This piece closes the left end of a machine's bridge, carries its sheet covers and stops the carriage if it overruns. One per machine. y runs rearward from the beam's front face, z up from its lower edge.

- It bolts to the end of the beam (y 0 to 12, z 0 to 116.8) and of the sole (y 12 to 110.8, z 0 to 12). Their M5 threads are at (6, 107), (6, 10), (22, 6) and (102, 6).
- Covers run 12 mm past the beam's end. Their inner faces are at y −48, z 116.8 and y 110.8; the front one has 45° bevels of about 10 mm, top and bottom.
- M4 cover screws, 5 to 6 mm outside the beam's end: front at z 18.5 and 99.5; top at y −12 and 55; rear at z 30 and 90.
- Two rubber-like bumpers with M4 studs meet the carriage at y −32, z 20 and 88.
- A 10.5 kg carriage may arrive at 500 mm/s; the bumpers give about 3 mm.

An overrunning carriage brings 0.5 × 10.5 × 0.5² = 1.3 J. Stopped in 3 mm, that peaks near 880 N, and it acts 38 mm in front of the screws in the beam. So the end is a solid plate, 12 mm of 6061-T6, milled and powder coated. Across the screw holes the bending stress is about 14 MPa.

The thickness also lets the covers screw straight into the plate's edges: six M4 threads, 8 mm deep, with no brackets or loose nuts. The outline follows the inside of the covers, so it supports their flat faces. At the front bevels it stays 0.6 mm clear, to miss the cover's bends, and it fills the opening but for that gap.

The four M5 screws are sunk 5 mm, and their heads do not stand out from the machine's side. The bumpers' threads go right through. Threads and seats are masked before coating.

The model, in OpenSCAD:

```openscad
// Left end.

$fn = 96;
eps = 0.01;

// by thread size
PITCH = [[3, 0.5], [4, 0.7], [5, 0.8], [6, 1], [8, 1.25]];
CLEARANCE = [[3, 3.4], [4, 4.5], [5, 5.5], [6, 6.6], [8, 9]];
CAP_HEAD = [[3, 5.5], [4, 7], [5, 8.5], [6, 10], [8, 13]];
DRILL_POINT = 0.3;  // height of a 118 degree point, in diameters
THIN_SKIN = 1.2;
PLATE_T = 12;
BRIDGE_HALF = 360;
BRIDGE_H = 118;
BRIDGE_FRONT = -50;
BRIDGE_REAR = 112;
BRIDGE_BEVEL = 10.5;
FRONT_COVER_T = 2;
BEAM_HALF = BRIDGE_HALF - PLATE_T;
BEAM_H = BRIDGE_H - THIN_SKIN;
SOLE_REAR = BRIDGE_REAR - THIN_SKIN;
END_SCREWS = [[6, 107], [6, 10], [22, 6], [102, 6]];  // two into the beam, two into the sole
FRONT_COVER_SCREWS = [for (side = [-1, 1]) [BEAM_HALF - 353, BRIDGE_H / 2 + side * 40.5]];
TOP_END_SCREWS = [for (y = [-12, 55]) [BEAM_HALF - 354, y]];
REAR_END_SCREWS = [for (z = [30, 90]) [BEAM_HALF - 354, z]];
X_BUMPER = [for (z = [20, 88]) [-32, z]];

front = BRIDGE_FRONT + FRONT_COVER_T;
bevel = BRIDGE_BEVEL + 1.7;
corner_r = 2;

// Holes go down from z = 0.
module hole(d, depth) {
    translate([0, 0, -depth])
        cylinder(d = d, h = depth + eps);
}

// Blind thread, drilled three pitches deeper.
module tapped(m, depth) {
    core = m - lookup(m, PITCH);
    drilled = depth + 3 * lookup(m, PITCH);
    rotate_extrude()
        polygon([
            [0, eps],
            [0, -drilled - DRILL_POINT * core],
            [core / 2, -drilled],
            [core / 2, -depth],
            [m / 2, -depth],
            [m / 2, eps]
        ]);
}

module counterbored(m, depth) {
    hole(lookup(m, CLEARANCE), depth);
    hole(lookup(m, CAP_HEAD) + 1, m);
}

module outline() {
    hull() {
        polygon([
            [SOLE_REAR, 0],
            [front + bevel - THIN_SKIN, BEAM_H],
            [front, BRIDGE_H - bevel],
            [front, bevel],
            [front + bevel, 0]
        ]);
        translate([SOLE_REAR - corner_r, BEAM_H - corner_r])
            circle(corner_r);
    }
}

difference() {
    translate([-PLATE_T, 0, 0])
        rotate([90, 0, 90])
            linear_extrude(PLATE_T)
                outline();

    // outer face
    for (p = END_SCREWS)
        translate([-PLATE_T, p[0], p[1]])
            rotate([0, -90, 0])
                counterbored(5, PLATE_T + eps);
    for (p = X_BUMPER)
        translate([-PLATE_T, p[0], p[1]])
            rotate([0, -90, 0])
                hole(4, PLATE_T + eps);

    // front, top and rear edges
    for (p = FRONT_COVER_SCREWS)
        translate([p[0], front, p[1]])
            rotate([90, 0, 0])
                tapped(4, 8);
    for (p = TOP_END_SCREWS)
        translate([p[0], p[1], BEAM_H])
            tapped(4, 8);
    for (p = REAR_END_SCREWS)
        translate([p[0], SOLE_REAR, p[1]])
            rotate([-90, 0, 0])
                tapped(4, 8);
}
```
